The hollow cast arm of a robot has two hand holes, through which fitters reach the cable clamps inside. Each needs a closure that keeps out fingers, bag scraps and direct spray. It doesn't have to be tight, since the arm is open at both ends anyway.

From the hole's centre: the opening is 110 × 72 mm with 20 mm corner radii. Round it is a flat milled seat, 151 × 113 mm, with M6 threads at ±62 and ±43 mm. The only loads are knocks and a fitter's hand. It comes off whenever the cables are renewed, on hire sites, with ordinary keys. Make provision for 800 a year.

With no pressure to hold and nothing to seal, a flat plate is enough. It is laser cut from 3 mm S235, tumbled so that the edges don't cut the fitter's hands, and painted for the spray.

At 146 × 108 mm it stays 2.5 mm inside the milled seat all round, so no edge overhangs to catch a bag. It overlaps the opening by 18 mm on every side. Four 6.6 mm holes match the M6 threads and leave 11 mm from their centres to the edges. The corners have a 12 mm radius. The plate is symmetrical, so it fits either way up and either way round.

CAD program (build123d, mm):

```python
"""Arm cover."""

import math
from build123d import *

def polar(r, angle, about=(0, 0)):
    return (about[0] + r * math.cos(math.radians(angle)), about[1] + r * math.sin(math.radians(angle)))


def grid(xs, ys):
    return [(x, y) for x in xs for y in ys]


def pair(half, about=0):
    return (about - half, about + half)


CLEAR = {4: 4.5, 5: 5.5, 6: 6.6, 8: 9, 10: 11, 12: 13.5, 16: 17.5, 20: 22, 24: 26}
HAND_COVER = (146, 108)
HAND_COVER_T = 3
HAND_SCREWS = grid(pair(62), pair(43))


def belt(*circles):
    """The face inside a belt laid anticlockwise round circles (x, y, r); a negative r is a hollow."""
    normals = [math.degrees(math.atan2(b[1] - a[1], b[0] - a[0]) - math.acos((a[2] - b[2]) / math.dist(a[:2], b[:2])))
               for a, b in zip(circles, circles[1:] + circles[:1])]
    edges = []
    for k, (a, b) in enumerate(zip(circles, circles[1:] + circles[:1])):
        on, off = normals[k - 1], normals[k]
        if a[2]:
            wrap = (off - on) % 360 if a[2] > 0 else -((on - off) % 360)
            edges.append(Edge.make_three_point_arc(*(polar(a[2], angle, a) for angle in (on, on + wrap / 2, off))))
        edges.append(Edge.make_line(polar(a[2], off, a), polar(b[2], off, b)))
    return Face(Wire(edges))


def rounded(*corners):
    """A polygon, anticlockwise, with a radius at each corner (x, y, r)."""
    circles = []
    for k, (x, y, r) in enumerate(corners):
        before, after = corners[k - 1], corners[(k + 1) % len(corners)]
        come, go = math.atan2(y - before[1], x - before[0]), math.atan2(after[1] - y, after[0] - x)
        turn = (go - come + math.pi) % math.tau - math.pi
        r = math.copysign(r, turn)
        circles.append((*polar(r / math.cos(turn / 2), math.degrees(come + turn / 2) + 90, (x, y)), r))
    return belt(*circles)


def oblong(length, width, r, at=(0, 0)):
    (x0, x1), (y0, y1) = pair(length / 2, at[0]), pair(width / 2, at[1])
    return rounded((x0, y0, r), (x1, y0, r), (x1, y1, r), (x0, y1, r))


outline = oblong(*HAND_COVER, 12)
t = HAND_COVER_T
screws = HAND_SCREWS
opening = None

with BuildPart() as sheet:
    with BuildSketch():
        add(outline)
        with Locations(screws):
            Circle(CLEAR[6] / 2, mode=Mode.SUBTRACT)
        if opening:
            add(opening, mode=Mode.SUBTRACT)
    extrude(amount=t)

result = sheet.part
```
